Gripper fingers get swapped on the line, and each new one must land in the same place without adjustment. Design the small locating piece that sits in the joint between jaw and finger, round each fixing screw.

The jaw has a 5 H7 seat 2.0 mm deep. The finger has a facing 5 H7 seat 1.6 mm deep. Both have a 0.2 mm chamfer at the mouth. An M3 screw runs through the middle of both and must not be touched. The two flat faces have to close fully on each other.

Across the joint it may carry the weight of a 1.5 kg part, 15 N. It will be pushed in and pulled out many times. We use 4,800 a year.

Repeated fitting wears a locating diameter long before 15 N could harm it: the chamfers of seat and sleeve leave 0.9 mm of full contact in the finger, and on 5 x 0.9 mm that load is about 3.3 MPa. So the sleeve is 100Cr6 bearing steel, turned and parted from bar, hardened, then ground to 5 h7 for a sliding fit in both seats.

Length matters as much as diameter. The seats add up to 3.6 mm, and the sleeve is 3.4, so the flat faces always meet before it bottoms. With 2.0 in the jaw, 1.4 stands out to catch the finger.

The bore is 3.2, which clears the M3 screw by 0.1 a side and leaves a wall of 0.9. Chamfers of 0.3 at both ends lead it into the seats, and as both ends are alike it can't go in the wrong way round.

CAD program (FreeCAD, mm):

```python
"""Centring sleeve."""

import FreeCAD as App
import Part
from FreeCAD import Vector

LEAD_IN = 0.3
SEAT_D = 5
SLEEVE_D, SLEEVE_BORE, SLEEVE_L = SEAT_D - 0.01, 3.2, 3.4  # 5 h7

sleeve = Part.makeCylinder(SLEEVE_D / 2, SLEEVE_L)
rims = [e for e in sleeve.Edges if isinstance(e.Curve, Part.Circle)]
sleeve = sleeve.makeChamfer(LEAD_IN, rims)
bore = Part.makeCylinder(SLEEVE_BORE / 2, SLEEVE_L + 2, Vector(0, 0, -1))
sleeve = sleeve.cut(bore)

result = sleeve
Part.show(result)
```
